This part is the root of one jaw in a clamping gripper. It swings on an 18 mm pin between two cheeks 85 mm apart, in two flanged bushes of 20 mm outside diameter, 17 mm long overall with 1 mm flanges. From that pin's axis, x forward and y outward, a link 15 mm thick with an eye of 12 mm radius pushes on a 14 mm pin at (−24.5, 4.6), whose grip is 35.6 mm, along a line that passes 23.5 mm from the axis. In front, the jaw's arm ends in a flange of 70 x 84 mm, with its face at x = 20 and two rows of four M5 screws, 19 mm apart in the row and 34.5 mm above and below the middle; the screws reach 8 mm in. The jaw opens 15°. Its pad presses with up to 900 N, 230 mm ahead and 243 mm below. Twenty a year.

The pad's force works down to 900 × 230 / 23.5 = 8.8 kN at the link, and its low position twists the lever with 219 N m. So the hub is tall: 82.6 mm, which with the bush flanges leaves 0.4 mm between the cheeks and sets the bushes 67 mm apart.

I mill it from a block of 7075. Nothing is welded to it, so it keeps its full strength, and both bores are cut in one set-up to stay parallel. The tail is a fork with two 10 mm ears round a 15.6 mm slot, and the 14 mm pin bears on them with 8,800 / (2 × 10 × 14) = 31 MPa.

The hub wall is 5 mm round the bushes and widens in a straight-sided wedge to the 70 mm flange face. The M5 threads there are 9.2 mm deep. The inner ones end about 1.8 mm from the bush bore, so they go no deeper.

CAD program (FreeCAD, mm):

```python
"""Jaw lever."""

from math import acos, atan2, cos, hypot, pi, sin
import FreeCAD as App
import Part
from FreeCAD import Vector

PITCH = {3: 0.5, 4: 0.7, 5: 0.8, 6: 1, 8: 1.25, 10: 1.5, 12: 1.75}
LEAD_IN = 0.5
BUSH_D = 20
LEVER_H, LEVER_HUB_R, LEVER_FACE, LEVER_HEEL, LEVER_R, LEVER_THREAD = 82.6, 15, 20, 6, 2, 9.2
TAIL, TAIL_BLEND, FORK_H, FORK_SLOT, FORK_PLAY = (-24.5, 4.6), 8.5, 35.6, 15.6, 0.5  # the tail lets the jaws close past parallel
LINK_R = 12
LINK_PIN_D = 14
FORK_DEPTH = 2 * LINK_R + FORK_PLAY
FLANGE_W = 70
FLANGE_SCREWS = [(19 * (k - 1.5), z) for z in (34.5, -34.5) for k in range(4)]
UP, DOWN, REARWARD = Vector(0, 0, 1), Vector(0, 0, -1), Vector(-1, 0, 0)


def drilled(point, into, d, depth):
    return Part.makeCylinder(d / 2, depth, point, into)


def core_depth(depth, pitch):
    return depth + 2 * pitch


def tapped(point, into, d, depth):
    """A blind thread, with the core hole that runs on below it."""
    return [
        drilled(point, into, d, depth),
        drilled(point, into, d - PITCH[d], core_depth(depth, PITCH[d])),
    ]


def lead_in(point, into, d):
    return Part.makeCone(d / 2 + LEAD_IN, d / 2, LEAD_IN, point, into)


def bored(point, into, d, depth):
    """A seat with its lead-in."""
    return [drilled(point, into, d, depth), lead_in(point, into, d)]


def belted(circles):
    """The outline of a belt drawn anticlockwise round circles (x, y, r)."""
    outs = []
    for (x0, y0, r0), (x1, y1, r1) in zip(circles, circles[1:] + circles[:1]):
        outs.append(atan2(y1 - y0, x1 - x0) - acos((r0 - r1) / hypot(x1 - x0, y1 - y0)))

    def on_circle(circle, angle):
        x, y, r = circle
        return Vector(x + r * cos(angle), y + r * sin(angle), 0)

    edges = []
    for k, out in enumerate(outs):
        following = (k + 1) % len(circles)
        circle = circles[following]
        turn = (outs[following] - out) % (2 * pi)
        start, end = on_circle(circles[k], out), on_circle(circle, out)
        edges.append(Part.LineSegment(start, end).toShape())
        edges.append(Part.Arc(end, on_circle(circle, out + turn / 2), on_circle(circle, outs[following])).toShape())
    return Part.Face(Part.Wire(edges))


def hub_outline():
    front, heel, side = LEVER_FACE - LEVER_R, LEVER_HEEL + LEVER_R, FLANGE_W / 2 - LEVER_R
    return belted([(heel, -side, LEVER_R), (front, -side, LEVER_R), (front, side, LEVER_R), (heel, side, LEVER_R), (0, 0, LEVER_HUB_R)])


def slab(outline, height):
    """The outline extruded to equal heights above and below z = 0."""
    return outline.translated(Vector(0, 0, -height / 2)).extrude(Vector(0, 0, height))


def tail():
    link = belted([(0, 0, LEVER_HUB_R), (*TAIL, LINK_R)])
    body = slab(hub_outline(), FORK_H).fuse(slab(link, FORK_H)).removeSplitter()
    # the two upright edges nearest the axis are where the tail meets the hub
    upright = [e for e in body.Edges if abs(e.CenterOfMass.z) < 0.01]
    upright.sort(key=lambda e: hypot(e.CenterOfMass.x, e.CenterOfMass.y))
    return body.makeFillet(TAIL_BLEND, upright[:2])


piece = slab(hub_outline(), LEVER_H).fuse(tail()).removeSplitter()

# the slot starts 1 mm clear of the tail's end
slot = Part.makeBox(
    FORK_DEPTH + 1, FLANGE_W, FORK_SLOT,
    Vector(TAIL[0] - LINK_R - 1, -FLANGE_W / 2, -FORK_SLOT / 2),
)
piece = piece.cut(slot)

piece = piece.cut(bored(Vector(0, 0, LEVER_H / 2), DOWN, BUSH_D, LEVER_H))
piece = piece.cut(lead_in(Vector(0, 0, -LEVER_H / 2), UP, BUSH_D))
piece = piece.cut(bored(Vector(*TAIL, FORK_H / 2), DOWN, LINK_PIN_D, FORK_H))
for y, z in FLANGE_SCREWS:
    piece = piece.cut(tapped(Vector(LEVER_FACE, y, z), REARWARD, 5, LEVER_THREAD))

result = piece.removeSplitter()
Part.show(result)
```
